We need 150 fingertips a year, five for each prosthetic hand. One piece stands for the outer two bones of a finger and curls when a tendon pulls.

Datum is its pivot, with x back toward the knuckle and z up. It turns on the previous segment's tongue, which is 5.6 mm wide, has a 7.5 mm radius and a flat underside. That segment's shoulders stand 6 mm behind the pivot, above the axis, and must stop the tip at straight, where it droops 4 degrees from that segment's line. The other end of the travel is 90 degrees of curl from there, against the tongue.

The pin belongs to this piece. It is 14 mm long and 6 mm thick, with a flat 2.4 mm from its axis, a 5.6 × 7.4 × 1.8 mm head at one end and two 1.3 mm barbs at the other.

A 1.6 mm tendon arrives 5.1 mm below the pivot with up to 165 N, and a 1.3 mm elastic 5.2 mm above it with 2 N. Both must be tied here and retied later. The pad, about 39 mm out, bears 22 N. The piece may reach no more than 55 mm ahead of the pivot.

The tip must anchor two cords, hold its pin and stop at both ends of its travel. It is PLA, printed on its flat back. The end bone, bent by 36 degrees, then rises over supports, and the layers run along the tendon's pull.

The fork is 6.2 mm wide, which leaves cheeks of 3.9 mm. One cheek has a keyed pocket for the pin's head. The other has two lips and a counterbore for its barbs. Shoulders on top stop the tip at straight, and a heel in the fork's floor lands flat on the tongue at 90 degrees.

Each cord is knotted round a bar in an open pocket 5 mm wide, so it can be retied from outside. The tendon's bar is 4.4 mm along the pull and 3 mm thick. Held at both ends, it sees 165 × 5 / 8 = 103 N mm, or about 13 MPa with its rounded corners. The elastic's bar is 3 × 2.4 mm. The whole piece reaches 49 mm from the pivot.

The model, in FreeCAD:

```python
"""Fingertip."""

import math
import FreeCAD as App
import Part
from FreeCAD import Vector

OUTER_TRAVEL = 90
BORE = 6.4
PIN_PLAY = 0.4
PUSH_PLAY = 0.2
DIGIT_SHANK = (BORE - PIN_PLAY, 2.4)
FINGER_HEAD = (5.6, 7.4)
HEAD_T = 1.8
DIGIT_SNAP = (11.8, 0.9, 1.6, 2.15)
BARB_L = 1.3
BARB_ROOM = 7.5
LIP_L = 1.5  # of the two lips in the last cheek; each catches its barb by 0.55
SIDE_PLAY = 0.3
FINGER_W = 14
FINGER_R = 7.5
FRONT_TONGUE = 5.6
HORN_X = 3
SHOULDER_X, TIP_REST, CHEEK_BEVEL = 6, 4, 0.7
TIP_BEND_X, TIP_BEND, TIP_L, TIP_DOME = 27, 36, 19, 6.5
BEND_TAPER, TIP_TAPER = 0.95, 0.9
TOP_POCKET, TOP_BAR = (12.5, 26.5, 6), (21.5, 4.8, 3, 2.4)
UNDER_POCKET, UNDER_BAR = (10.5, 23.5, 6.7), (18.5, -4.6, 4.4, 3)
POCKET_W, THREADING_NOTCH = 5, 3
HEEL = (3.6, 7.6)  # from and to, below the pivot: the floor of the fingertip's fork, which lands on the tongue when fully curled
CORD_HOLE = 2.2
ELASTIC_WAY = [(HORN_X + 1, 8.8), (-2, 7.9), (-8, 5.7), (-15, 4.9), (-22, 5.1), (-30, 5.2), (-35, 5.2), (-38, 5.2)]
SHAFT_W = 3
X, Y, Z = Vector(1, 0, 0), Vector(0, 1, 0), Vector(0, 0, 1)
FLAT_AHEAD = App.Placement(Vector(), App.Rotation(Y, 90))


def polar(radius, degrees):
    a = math.radians(degrees)
    return Vector(radius * math.cos(a), radius * math.sin(a), 0)


def across(x):
    """From XY to the plane across the finger at x: X turns to Y, and Y to Z."""
    return App.Placement(Vector(x, 0, 0), App.Rotation(Vector(1, 1, 1), 120))


def polygon(*points):
    return Part.Face(Part.makePolygon([*points, points[0]]))


def rounded_block(size, middle, radius, along):
    """A box about its middle, with its edges along one axis rounded."""
    box = Part.makeBox(size.x, size.y, size.z, middle - size * 0.5)
    return box.makeFillet(radius, [e for e in box.Edges if e.Curve.Direction.cross(along).Length < 1e-6])


def shank_section(shank, play=0.0):
    """Across Y: round, with a flat below."""
    d, flat = shank
    r, z = (d + play) / 2, -flat - play / 2
    x = math.sqrt(r**2 - z**2)
    left, right = Vector(-x, 0, z), Vector(x, 0, z)
    return Part.Face(Part.Wire([
        Part.Arc(left, Vector(0, 0, r), right).toShape(),
        Part.LineSegment(right, left).toShape(),
    ]))


def catch_hole(length, shank=DIGIT_SHANK, snap=DIGIT_SNAP, play=PIN_PLAY):
    """Along +Y from the face on which the barbs catch: the shank's hole, narrowed by two lips with a lead-in"""
    lip, r = snap[-1] + SIDE_PLAY, shank[0] / 2
    hole = shank_section(shank, play).translated(Y * length).extrude(Y * -(length + 1))
    block = polygon(
        Vector(lip, -1, -2 * r),
        Vector(lip + r, -1, -2 * r),
        Vector(lip + r, LIP_L + r, -2 * r),
        Vector(lip, LIP_L, -2 * r),
    ).extrude(Z * (4 * r))
    return hole.cut(block).cut(block.mirror(Vector(), X))


def head_seat(depth, head, shank=DIGIT_SHANK, play=PIN_PLAY):
    """Into a face at Y = 0: the pocket that keys a pin's head flush, and the bore for its shank."""
    bore = shank_section(shank, play).extrude(Y * -depth)
    width = head[0] + play
    pocket = Part.makeBox(width, 2 * HEAD_T, head[1] + play, Vector(-width / 2, -HEAD_T, -shank[1] - play / 2))
    return bore.fuse(pocket).removeSplitter()


def pin_seat(width, head):
    """Through a fork of that width: the head's seat at +Y, the catch and the barbs' counterbore at -Y."""
    catch = width / 2 - BARB_L - PUSH_PLAY
    seat = catch_hole(catch).translated(Y * -catch)
    seat = seat.fuse(head_seat(width / 2, head).translated(Y * (width / 2)))
    seat = seat.fuse(Part.makeCylinder(BARB_ROOM / 2, 2 * BARB_L, Y * -catch, Vector(0, -1, 0)))
    return seat.removeSplitter()


def finger_section(place, size=1.0, stretch=1.0):
    """Bevelled on the back, round on the pad."""
    w, h = FINGER_W * size / 2, FINGER_R * size * stretch
    bevel, back, pad = 2 * size, 3 * size, 3.4 * size
    pad_centre = Vector(w - pad, pad - h, 0)
    back_centre = Vector(w - back, h - bevel - back * math.tan(math.radians(22.5)), 0)
    side = [
        Vector(w - pad, -h, 0),
        pad_centre + polar(pad, -45),
        Vector(w, pad_centre.y, 0),
        Vector(w, back_centre.y, 0),
        back_centre + polar(back, 22.5),
        back_centre + polar(back, 45),
        Vector(w - bevel, h, 0),
    ]
    p = side + [Vector(-q.x, q.y, 0) for q in reversed(side)]
    outline = [
        Part.LineSegment(p[13], p[0]),
        Part.Arc(p[0], p[1], p[2]),
        Part.LineSegment(p[2], p[3]),
        Part.Arc(p[3], p[4], p[5]),
        Part.LineSegment(p[5], p[6]),
        Part.LineSegment(p[6], p[7]),
        Part.LineSegment(p[7], p[8]),
        Part.Arc(p[8], p[9], p[10]),
        Part.LineSegment(p[10], p[11]),
        Part.Arc(p[11], p[12], p[13]),
    ]
    return Part.Wire([c.toShape() for c in outline]).transformed(place.toMatrix())


fork = FINGER_R + 1
bend = Vector(-TIP_BEND_X, 0, FINGER_R * (1 - BEND_TAPER))
end = App.Placement(bend, App.Rotation(Y, -TIP_BEND))
halfway = App.Placement(bend, App.Rotation(Y, -TIP_BEND / 2))
mitre = finger_section(halfway * across(0), BEND_TAPER, 1 / polar(1, TIP_BEND / 2).x)
dome = [finger_section(end * across(-TIP_L - polar(TIP_DOME, a).y), TIP_TAPER * (0.15 + polar(0.85, a).x)) for a in (0, 20, 40, 60, 80)]

# Middle and end bone in one piece
tip = Part.makeLoft([finger_section(across(FINGER_R + 1)), mitre, dome[0]], True, True)
tip = tip.fuse(Part.makeLoft(dome, True, False, False, 8))

# Round cheeks, with shoulders that stop at straight
cheeks = Part.makeBox(2 * FINGER_R, 2 * FINGER_W, 3 * FINGER_R, Vector(0, -FINGER_W, -1.5 * FINGER_R))
cheeks = cheeks.cut(Part.makeCylinder(FINGER_R + 0.02, 2 * FINGER_W, Vector(0, -FINGER_W, 0), Y))
cheeks = cheeks.cut(Part.makeBox(SHOULDER_X, 2 * FINGER_W, 2 * FINGER_R, Vector(0, -FINGER_W, 0)))
tip = tip.cut(cheeks)

# Bevel round the rim of each cheek
rim = polygon(
    Vector(0, FINGER_W / 2 + 1, CHEEK_BEVEL + 1 - FINGER_R),
    Vector(0, FINGER_W / 2 - CHEEK_BEVEL - 3, -FINGER_R - 3),
    Vector(0, FINGER_W / 2 + 1, -FINGER_R - 3),
).revolve(Vector(), Vector(0, -1, 0), 180)
tip = tip.cut(rim).cut(rim.mirror(Vector(), Y))

# Fork
fork_w = FRONT_TONGUE + 2 * SIDE_PLAY
tip = tip.cut(rounded_block(Vector(2 * fork, fork_w, 4 * FINGER_R), Vector(), 1, Z))
tip = tip.cut(pin_seat(FINGER_W, FINGER_HEAD).transformed(FLAT_AHEAD.toMatrix()))

# Heel of the fork's floor: it lies flat on the underside of the tongue at the end of the curl
curl = App.Rotation(Vector(0, -1, 0), 90 - TIP_REST - OUTER_TRAVEL)
top, foot = (curl.multVec(Vector(-FINGER_R, 0, -below)) for below in HEEL)
heel = polygon(top, Vector(-fork, 0, top.z + 1), Vector(-fork, 0, foot.z), foot)
tip = tip.fuse(heel.translated(Y * (-fork_w / 2)).extrude(Y * fork_w))

# Notch through which the elastic is led into its hole
elastic_z = ELASTIC_WAY[-1][1]
tip = tip.cut(Part.makeCylinder(THREADING_NOTCH / 2, FINGER_R, Vector(-fork - SIDE_PLAY, 0, elastic_z)))

# Knot pockets with their tie bars: the elastic on top, the tendon below
for (start, stop, depth), (x, z, bar_l, bar_t) in ((TOP_POCKET, TOP_BAR), (UNDER_POCKET, UNDER_BAR)):
    middle = Vector(-(start + stop) / 2, 0, math.copysign(FINGER_R, z))
    pocket = rounded_block(Vector(stop - start, POCKET_W, 2 * depth), middle, 2, Y)
    bar = rounded_block(Vector(bar_l, POCKET_W, bar_t), Vector(-x, 0, z), bar_t / 3, Y)
    tip = tip.cut(pocket.cut(bar))

# Ways from the fork into the pockets: a hole for the elastic, a round-topped slot for the tendon
way_l = TOP_POCKET[0] + 1 - FINGER_R
tip = tip.cut(Part.makeCylinder(CORD_HOLE / 2, way_l, Vector(-FINGER_R - way_l, 0, elastic_z), X))
slot_z = -FINGER_R / 2 - SHAFT_W / 2
slot = Part.makeCylinder(SHAFT_W / 2, way_l, Vector(-FINGER_R - way_l, 0, slot_z), X)
slot = slot.fuse(Part.makeBox(way_l, SHAFT_W, FINGER_R - SHAFT_W / 2, Vector(-FINGER_R - way_l, -SHAFT_W / 2, -1.5 * FINGER_R)))
tip = tip.cut(slot)

result = tip
Part.show(result)
```
